Lower half of a toy aircraft's slide-in battery pack. Datum: floor z = 0, y forward, pack centred on the origin; mm.

- Lid: 23 × 43, its underside at z = 10.3; a locating rim at its ends and a pad over the USB socket reach 0.6 lower, into the case.
- Aircraft hooks reach in to x = ±10.2 at y = 10 and −8, each 3.6 long, just under the lid. The pack slides back 6 past them and must stop there.
- Contents: cell 17 × 27 × 7 with a head 15.5 × 4 in front; power socket 5.6 × 5.5 × 4 with a flange 7.8 × 1, facing forward at x = 4.5, z = 8.2; charger board 20 × 5.8 × 0.8 at the rear, with a micro-USB socket 7.5 × 5 × 2.45 on top, facing rearward.
- Plugging in must not load the cell.
- A child grips the rear end. Nothing may touch the floor.
- 200,000 a year; moulds open straight.

An open box with every opening at its rim draws straight off a core, so I mould it in ABS with 1.05 mm walls.

It is 20 mm wide to pass between the hooks, and widens to 23 mm over the last 8.5 mm as a grip. Four small blocks under the lid's edge meet the hooks after 6 mm and end the slide.

The cell lies on the floor, with 0.75 mm left under the lid. Notches at the front and rear rim let both sockets look out, and the lid closes them. Behind the power socket's flange, a post on the left and a rib on the right take the push when the pack goes home. The rib is 0.9 mm thick and runs into the side wall: a second post would stop 0.17 mm short of the wall, and the core would need a blade of steel that thin and 6.75 mm deep. The charger lies on four ledges at z = 6.4, and two taller stops in front of it take the push of the USB plug before it reaches the cell. The front ledges run 0.2 mm into the stops; if they only met at the floor, their draft would part them by up to 0.08 mm, a slit that no core can form.

Six ribs, 0.5 mm high, run along the underside and end 1 mm above the floor.

The part in build123d (millimetres):

```python
"""Battery case."""

from functools import cache
from build123d import *

SIDES = (1, -1)
FINE_DRAFT = 0.6
WALL = 1
HIGH = (Align.CENTER, Align.CENTER, Align.MAX)
BOARD_T = 0.8
PLUG_X = 4.5
PACK_W, PACK_L, PACK_TOP, PACK_TRAVEL = 23, 43, 11.3, 6
CASE_W, CASE_BOTTOM, CASE_TOP, CASE_WALL = 20, 1.5, PACK_TOP - WALL, 1.05
GRIP_L, RIB_COUNT, RIB_PITCH, RIB_H = 8.5, 6, 2.4, 0.5
HOOK_YS = (10, -8)
HOOK_L = 3.6
CELL_Z = CASE_BOTTOM + CASE_WALL
JACK_SIZE = (5.6, 5.5, 4)
JACK_FLANGE = (7.8, 1)
CHARGER_W = 20
CHARGER_L = 5.8
CHARGER_Z = 6.4
CHARGER_REAR, CHARGER_TOP = CASE_WALL + 0.1 - PACK_L / 2, CHARGER_Z + BOARD_T
LEDGE_W, LEDGE_T = 0.8, 0.9
USB_SIZE = (7.5, 5, 2.45)


def both_sides(points):
    """A closed outline from its right half, given from front to rear."""
    return [*((-x, y) for x, y, *_ in points), *((x, y) for x, y, *_ in reversed(points))]


def mirrored(points):
    return [(s * x, y) for s in SIDES for x, y in points]


def drafted(plan, z0, z1, angle):
    """The plan at z0, drawn to z1 with walls that lean in by the angle (out, if that is negative)."""
    neutral = Plane((0, 0, z0), z_dir=(0, 0, z1 - z0))
    blocks = [Solid.extrude(Pos(0, 0, z0) * face, (0, 0, z1 - z0)) for face in plan.faces()]
    return Part([block.draft([face for face in block.faces() if abs(face.normal_at().Z) < 0.5], neutral, angle) for block in blocks])


def case_plan(inset):
    grip = GRIP_L - PACK_L / 2
    with BuildSketch() as plan:
        Polygon(*both_sides([(CASE_W / 2, PACK_L / 2), (CASE_W / 2, grip + 1.8), (PACK_W / 2, grip), (PACK_W / 2, -PACK_L / 2)]), align=None)
        if inset:
            offset(amount=-inset, kind=Kind.INTERSECTION)
        ends = plan.vertices().group_by(Axis.Y)
        fillet(ends[0] + ends[-1], 1.5 - inset * 0.8)
    return plan.sketch


def case_room():
    with BuildPart() as room:
        add(drafted(case_plan(CASE_WALL), CASE_TOP, CELL_Z, FINE_DRAFT))
        with Locations((PLUG_X, PACK_L / 2 - CASE_WALL / 2, CASE_TOP)):  # the socket looks out here
            Box(JACK_SIZE[0] + 0.2, 2 * CASE_WALL, JACK_SIZE[2] + 0.2, align=HIGH)
        with Locations((0, (CASE_WALL - PACK_L) / 2, CASE_TOP)):  # and the USB socket here
            Box(USB_SIZE[0] + 0.2, 2 * CASE_WALL, CASE_TOP - CHARGER_TOP + 0.1, align=HIGH)
    return room.part


@cache
def make_battery_case():
    with BuildPart() as case:
        add(drafted(case_plan(0), CASE_TOP, CASE_BOTTOM, FINE_DRAFT))
        fillet(case.edges().group_by(Axis.Z)[0], 0.6)
        with BuildSketch(Plane.XY.offset(CASE_TOP)):  # these meet the hooks when the pack is drawn back
            with Locations(*mirrored([((CASE_W + PACK_W) / 4 - 0.25, y + HOOK_L / 2 + PACK_TRAVEL) for y in HOOK_YS])):
                Rectangle((PACK_W - CASE_W) / 2 + 0.5, 1.3 * WALL, align=(Align.CENTER, Align.MIN))
        extrude(amount=-3)
        add(case_room(), mode=Mode.SUBTRACT)
        with BuildSketch(Plane.XY.offset(CASE_BOTTOM)):
            with Locations((0, GRIP_L / 2)), GridLocations(RIB_PITCH, 0, RIB_COUNT, 1):
                SlotOverall(PACK_L - GRIP_L - 4, 1.2, rotation=90)
        extrude(amount=-RIB_H)
        beside, behind = JACK_SIZE[0] / 2 + 0.1, PACK_L / 2 - CASE_WALL - JACK_FLANGE[1] - 0.1
        with BuildSketch(mode=Mode.PRIVATE) as backing:  # a post behind the socket's flange, and a rib that runs into the side wall
            with Locations((PLUG_X - beside, behind)):
                Rectangle(1.3, 2.4, align=(Align.MAX, Align.MAX))
            with Locations((PLUG_X + beside, behind)):
                Rectangle(2, 0.9, align=(Align.MIN, Align.MAX))
        add(drafted(backing.sketch, CELL_Z, CASE_TOP - 1, FINE_DRAFT))
        # the charger lies on four ledges, and two stops take the push of the USB plug; the front ledges run into the stops
        front = CHARGER_REAR + CHARGER_L
        for ys, top in (((CHARGER_REAR + 2, front + 0.2 - LEDGE_T / 2), CHARGER_Z), ((front + LEDGE_T / 2,), CHARGER_TOP + 1)):
            with BuildSketch(mode=Mode.PRIVATE) as ribs, Locations(*mirrored([(CHARGER_W / 2, y) for y in ys])):
                Rectangle(2 * LEDGE_W, LEDGE_T)
            add(drafted(ribs.sketch, CELL_Z - 0.1, top, FINE_DRAFT))
    return case.part


result = make_battery_case()
```
